A robot's foot has a small fan inside that blows down through the sole. Two shells, left and right, cover the fan duct and are what the robot stands on. Ideally one design serves both halves of both feet.

Datum: the fan's centre line, at the outlet of its duct.
- Duct: bore 31 mm. It has flat pads in front and behind, 19.2 mm from the centre line, each with holes for 1.7 mm screws 11.5 mm to either side, at 4 and 19 mm above the outlet.
- Strap: 12 mm wide and central, it lies on both pads, stands 1.6 mm proud and ends at the outlet.
- With the foot flat on a table, the air must still get out.
- Load: 6.9 N on a foot, the whole robot's weight during a step, at times all on one shell's outer edge.
- Indoor floors and tables; 120 a year.

Air decides the shape below the duct. The bore passes 755 mm², so the openings under the foot should add up to at least that. I put the sole 13 mm below the outlet and arch the front and rear faces up from the toes to the strap. Each arch is about 390 mm² over both shells, 785 in all.

A shell is a channel: a side wall 23 mm out and two faces, all 1.6 mm thick, so the faces lie flush with the strap and 0.3 mm from it. The side wall goes straight down to the table and takes the load on edge, with a 4 mm toe at each end. That makes a foot 46 mm wide and 41.6 mm deep.

Four screws hold each shell to the pads. Front and rear are alike, so the same piece turned over is the other half.

It is PLA, printed on the side wall with both faces standing up.

CAD program (CadQuery, mm):

```python
"""Foot shell. Half a foot; the same piece, turned over, is the other half.

The origin is on the fan's centre line, 77 mm above the duct's outlet; y points down to the sole.
"""

import cadquery as cq

PLAY = 0.3  # between faces that pass each other
SCREW_D, SMALL = 2, 1.7  # thread-forming screws, which lock themselves; each enters two diameters or more
CLEAR_D = {SCREW_D: 2.3, SMALL: 2.05}
PIN_HOLE_D = 1.2
FOOT_DUCT = (48, 77)
PAD_FACE = 19.2
SHELL_T, SHELL_HALF, SHELL_Y, SHELL_SIDE_FROM, TOE_W, TOE_H = 1.6, 23, (51, 90), 56, 4, 5
SHELL_TOP_W, SHELL_CORNER, SHELL_HOLE = 4, 1.2, (83, 16)
FOOT_FACE = PAD_FACE + SHELL_T
STRAP_HALF = 6
FOOT_SCREWS_Y, SHELL_SCREW_X = (58, 73), 11.5

inner = STRAP_HALF + PLAY

shell = (
    cq.Workplane("XY")
    .polyline([
        (inner, SHELL_Y[0]),
        (inner + SHELL_TOP_W, SHELL_Y[0]),
        (SHELL_HALF, SHELL_SIDE_FROM),
        (SHELL_HALF, SHELL_Y[1]),
        (SHELL_HALF - TOE_W, SHELL_Y[1]),
        (SHELL_HALF - TOE_W, SHELL_Y[1] - TOE_H),
        (inner, FOOT_DUCT[1]),
    ])
    .close()
    .extrude(FOOT_FACE, both=True)
    .faces(">X").edges("|Y").chamfer(SHELL_CORNER)
)

pocket = (
    cq.Workplane("XY")
    .box(SHELL_HALF - SHELL_T - inner, SHELL_Y[1] - SHELL_Y[0], 2 * PAD_FACE, centered=(False, False, True))
    .translate((inner, SHELL_Y[0], 0))
)

pin_holes = (
    cq.Workplane("YZ", origin=(SHELL_HALF, 0, 0))
    .pushPoints([(SHELL_HOLE[0], z) for z in (-SHELL_HOLE[1], SHELL_HOLE[1])])
    .circle(PIN_HOLE_D / 2)
    .extrude(-SHELL_T)
)

screw_holes = (
    cq.Workplane("XY")
    .pushPoints([(SHELL_SCREW_X, y) for y in FOOT_SCREWS_Y])
    .circle(CLEAR_D[SMALL] / 2)
    .extrude(FOOT_FACE, both=True)
)

result = shell.cut(pocket).cut(pin_holes).cut(screw_holes)
```
